Seed is shot down a guide and into a drop tube that folds aft for landing. You design the joint between them; 500 a year.

Datum: the turning axis, at the guide's centre plane. The guide, 13 mm fore and aft by 19 mm wide with corners rounded to 1.25 mm, ends in a round bay of 14.5 mm radius between walls 11.8 mm either side. Each wall is 2.5 mm thick with a 12.4 mm hole on the axis. The guide is made in two halves, which part at its centre plane. The tube is 18 mm outside and 16 mm inside, and starts 18 mm from the axis. The floor's gap for it is 30 mm wide.

On one side a servo's driving blade, 4 x 11 mm, ends 13.4 mm from the centre, and the disc that carries it starts at 17.1 mm. With the tube down, the blade's 11 mm lie fore and aft. On the other a spring with a 14 mm bore lies from 14.9 to 38.8 mm; the centre of its 1.5 mm wire end crosses at 38, also fore and aft, 2 mm from the axis on the tube's side.

The joint turns about 91°. Folded, it must block the guide. Peak torque is 1.15 N m. Wet, muddy, seed at 14 m/s.

The joint is hinge, funnel and valve in one, so I make it a barrel with a bore across it. The barrel is 28 mm in diameter and 23 mm wide, with 0.3 mm of play to each wall. Its bore narrows to the tube's 16 mm, so seed meets no step at the tube. Nor does it at the top. The guide is 22 mm across its rounded corners, so a round mouth of 20 mm would leave a ledge of about 1 mm under each corner, and seed would strike it at 14 m/s. The mouth is therefore a rectangle, 16 mm fore and aft by 20 mm wide. It clears the guide by 1.5 mm fore and aft and by 0.5 mm at each side, more than the barrel's play, and leaves the barrel's ends 1.5 mm thick. Below it the walls lean inward by about 10° at most and run out in the 16 mm round. Turned by 90°, the barrel's solid side lies under the guide and shuts it.

Stubs of 12 mm run in the walls' holes. One ends in a slot 4.3 mm wide for the servo's blade. At 1.15 N m the blade presses with about 11 MPa if evenly spread, which PA12 bears. The other stub is long enough to carry the spring, and a 1.7 mm slot in its end takes the wire.

The tube is bonded 25 mm deep into a neck 24 mm across, which passes the 30 mm gap.

A mould that opens along the bore could form it, but the slots across the stubs would need slides. Sintered from nylon powder, it comes out whole with no tool, and it does not rust.

The model, in CadQuery:

```python
"""Knuckle. Turns about z; the drop tube leaves toward -y."""

import cadquery as cq

LEAD_IN = 0.4
COIL_WIRE = 1.5
COIL_TURNS = 14
COIL_PITCH = 1.6
COIL_W = 15.6
COIL_BEND = 2
KNUCKLE_R = 14
KNUCKLE_W = 23
KNUCKLE_INLET = (16, 20)            # fore and aft, and wide; the guide is 13 x 19
INLET_FOOT = (10, 12)               # lies within the round bore
INLET_R = 2
STUB_D = 12
DOG_W = 4
DOG_FROM = 13.2
TANG_W = COIL_W + COIL_TURNS * COIL_PITCH
STUB_ENDS = (-TANG_W - 2.5, 17)
PRINT_PLAY = 0.3
DROP_D = 18
DROP_WALL = 1
DROP_SEAT = 18

neck = KNUCKLE_R + 2
stub = (
    cq.Workplane("XY", origin=(0, 0, STUB_ENDS[0]))
    .circle(STUB_D / 2)
    .extrude(STUB_ENDS[1] - STUB_ENDS[0])
    .edges("%CIRCLE")
    .chamfer(LEAD_IN)
)
dog_slot = (
    cq.Workplane("XY", origin=(0, 0, DOG_FROM))
    .rect(STUB_D, DOG_W + PRINT_PLAY)
    .extrude(4)
)
tang_slot = (                       # for the fold spring's tang
    cq.Workplane("XY", origin=(0, -COIL_BEND, COIL_WIRE / 2 - TANG_W))
    .rect(STUB_D, COIL_WIRE + 0.2)
    .extrude(-4)
)
drop = cq.Workplane("XZ", origin=(0, -neck, 0)).circle(DROP_D / 2 + 3).extrude(27)

# a rectangular mouth gathers the shot seed
mouth = cq.Sketch().rect(*KNUCKLE_INLET).vertices().fillet(INLET_R).reset()
foot = cq.Sketch().rect(*INLET_FOOT).vertices().fillet(INLET_R).reset()
inlet = (
    cq.Workplane("XZ")
    .placeSketch(
        mouth.moved(cq.Location((0, 0, -KNUCKLE_R - 1))),
        mouth.moved(cq.Location((0, 0, -KNUCKLE_R + 2))),
        foot.moved(cq.Location((0, 0, neck))),
    )
    .loft(ruled=True)               # its walls run out in the round bore
)

knuckle = (
    cq.Workplane("XY")
    .circle(KNUCKLE_R)
    .extrude(KNUCKLE_W / 2, both=True)
    .moveTo(0, -neck / 2)
    .rect(DROP_D + 2, neck)
    .extrude(KNUCKLE_W / 2, both=True)
    .union(stub)
    .cut(dog_slot)
    .cut(tang_slot)
    .union(drop)
    .copyWorkplane(cq.Workplane("XZ", origin=(0, -neck - 27, 0)))
    .pushPoints([(0, 0)])
    .cskHole(DROP_D + 0.4, DROP_D + 1.6, 90, depth=neck + 27 - DROP_SEAT)
    .pushPoints([(0, 0)])
    .hole(DROP_D - 2 * DROP_WALL)
    .cut(inlet)
)

result = knuckle
```
